Steam has to get from a tilting pot's hollow shaft to the drain neck under it. The pipe moves with the pot. Take the pot's axis and the pivot's height as datum.

It starts in a 17.8 mm socket that faces straight down, 270 mm from the axis, with the pipe's end 15 mm below the pivot. It ends in a 17.8 mm port in the side of the neck, 308 mm below the pivot, with its end 15 mm from the axis. The pot's wall is 256.6 mm in radius, with a pad out to 259.6 mm near the shaft and a bead out to 257.8 mm. The stand's nearest tube is 303.8 mm out, and a finger mustn't get trapped between.

40 kg/h at 3 bar. Both ends are welded, and it must not hold water once the pot is drained. 200 a year.

Standard 3/8 inch pipe, 17.2 × 1.6 mm in 304 stainless, fits both sockets with 0.3 mm all round. Its 14 mm bore passes 40 kg/h at about 33 m/s at full pressure and up to 120 m/s near the open end, and 3 bar stresses the wall by 0.3 × 14 ÷ 3.2 = 1.3 MPa.

One bend on the tube bender replaces an elbow and its two welds. The pipe runs straight down, close to the pot: 1.8 mm off the pad and 4.8 mm off the wall. That leaves 25 mm to the stand, room for a finger.

The lower run isn't level. It falls 2 degrees towards the neck, so the bend turns 88 degrees and water runs out through the drain. The port's play accepts that slight angle.

The bend radius is 65 mm, which leaves over 190 mm of straight pipe at each end for the bender to hold. When steam enters a cold pot, the upright run grows by about 0.6 mm, and the bend can flex to take it. The pipe gets hot and is bare, so the cook must keep hands off.

CAD program (FreeCAD, mm):

```python
"""Downpipe. The origin is the centre of its upper end, 270 mm from the pot's axis and 15 mm below the pivot; Z is up, and the pot's axis lies toward -X."""

import FreeCAD as App
import Part
from FreeCAD import Vector
from math import asin, cos, degrees, radians, sin, tan

POT_R = 255
SEAM_H = -190
DISH_FLANGE = 10
KNUCKLE_R = 40
CROWN_R = 500
DISH_FLAT_R = 62
PIPE_D = 17.2
PIPE_WALL = 1.6
PIPE_BEND_R = 65
PIPE_START = 15
PIPE_X, PIPE_FALL = 270, 2  # it passes the stand with 25 for a finger, and empties into the neck
NECK_PORT = 42
KNUCKLE = (POT_R - KNUCKLE_R, SEAM_H - DISH_FLANGE)
CROWN_ANGLE = degrees(asin((KNUCKLE[0] - DISH_FLAT_R) / (CROWN_R - KNUCKLE_R)))
CROWN = (DISH_FLAT_R, KNUCKLE[1] + (CROWN_R - KNUCKLE_R) * cos(radians(CROWN_ANGLE)))
FLOOR_H = CROWN[1] - CROWN_R
PIPE_BORE = PIPE_D - 2 * PIPE_WALL
PIPE_RUN = PIPE_X - PIPE_START
PIPE_END = NECK_PORT - FLOOR_H - PIPE_START
PIPE_DROP = PIPE_END - PIPE_RUN * tan(radians(PIPE_FALL))

# length of each leg taken up by the bend
BEND_LEG = PIPE_BEND_R * tan(radians((90 - PIPE_FALL) / 2))

bend_start = Vector(0, 0, -PIPE_DROP + BEND_LEG)
bend_end = Vector(
    -BEND_LEG * cos(radians(PIPE_FALL)), 0, -PIPE_DROP - BEND_LEG * sin(radians(PIPE_FALL))
)
half_bend = radians((90 - PIPE_FALL) / 2)
bend_mid = bend_start + Vector(
    -PIPE_BEND_R * (1 - cos(half_bend)), 0, -PIPE_BEND_R * sin(half_bend)
)

path = Part.Wire([
    Part.LineSegment(Vector(0, 0, 0), bend_start).toShape(),
    Part.Arc(bend_start, bend_mid, bend_end).toShape(),
    Part.LineSegment(bend_end, Vector(-PIPE_RUN, 0, -PIPE_END)).toShape(),
])


def sweep_circle(diameter):
    profile = Part.Wire([Part.makeCircle(diameter / 2)])
    return path.makePipeShell([profile], True, False)


pipe = sweep_circle(PIPE_D).cut(sweep_circle(PIPE_BORE))

result = pipe
Part.show(result)
```
